One of two parallel beams that carry the sliding section of a patient table. Each beam supports a linear rail.

- The rail is 20 mm wide and 580 mm long. It has ten M5 screws at 60 mm pitch, the first 20 mm from its end.
- The beam rests in the corner of two 12 mm cross plates, 372 mm apart between middles. The first is 104 mm from the beam's head end.
- The rail's base must lie 39 mm above the plates' shoulder, and its centre line 20 mm outward from their upright edge.
- The partner rail is fixed. This one must be able to settle parallel to it during assembly.
- The rail's carriages press down with up to 2.5 kN.
- The frame is welded before the rail is fitted. Yearly need: 360.

A rail needs a flat, straight bed, and welding will pull any tube out of line. So the beam is sawn from 40 × 40 × 5 mm S235 tube, welded into its frame, and only then milled and tapped.

The cut is 1 mm deep, which brings the 40 mm tube to the required 39 mm. It is 22 mm wide for a 20 mm rail. That leaves 1 mm on each side, so the rail can follow its partner before the screws are tightened.

The wall is chosen for the threads: 4 mm remains under the seat, five turns of M5. Strength is ample. With 2.5 kN midway between the plates, 233 N m acts on about 6,500 mm³, or 36 MPa.

The tube is 590 mm long, 5 mm beyond the rail at each end. Ten holes start 25 mm from the end and follow the 60 mm pitch.

CAD program (CadQuery, mm):

```python
"""Far roll tube. Its origin is the middle of its section, at the head end; the cross plates' shoulder lies at z = -20, their upright edge at y = -20."""

import cadquery as cq

RAIL_SEAT, RAIL_FLOAT = 1, 1  # seats milled after welding: the near rail lies against a shoulder, the far one has room to follow it
FRAME_WALL = 5
ROLL_TUBE = 40
ROLL_TUBE_X = 195
ROLL_TUBE_LONG = 590
GUIDE_WIDE, GUIDE_LONG, GUIDE_SCREW = 20, 580, 5
RAIL_PITCH, RAIL_END = 60, 20
LUMBAR_RAIL_X = 200


def box_section(wide, high, wall, long):
    """A rectangular tube along x."""
    outside = cq.Workplane("YZ").rect(wide, high).extrude(long).edges("|X").fillet(wall + 1)
    inside = cq.Workplane("YZ").rect(wide - 2 * wall, high - 2 * wall).extrude(long).edges("|X").fillet(1)
    return outside.cut(inside)


def rail_holes(long):
    return [RAIL_END + k * RAIL_PITCH for k in range(int(long // RAIL_PITCH) + 1)]


half = ROLL_TUBE / 2
tube = box_section(ROLL_TUBE, ROLL_TUBE, FRAME_WALL, ROLL_TUBE_LONG)

seat = (
    cq.Workplane("XY", origin=(ROLL_TUBE_LONG / 2, 0, half))
    .rect(ROLL_TUBE_LONG, GUIDE_WIDE + 2 * RAIL_FLOAT)
    .extrude(-RAIL_SEAT)
)
screws = (
    cq.Workplane("XY", origin=(LUMBAR_RAIL_X - ROLL_TUBE_X, 0, half))
    .pushPoints([(x, 0) for x in rail_holes(GUIDE_LONG)])
    .circle(GUIDE_SCREW / 2)
    .extrude(-FRAME_WALL)
)

result = tube.cut(seat).cut(screws)
```
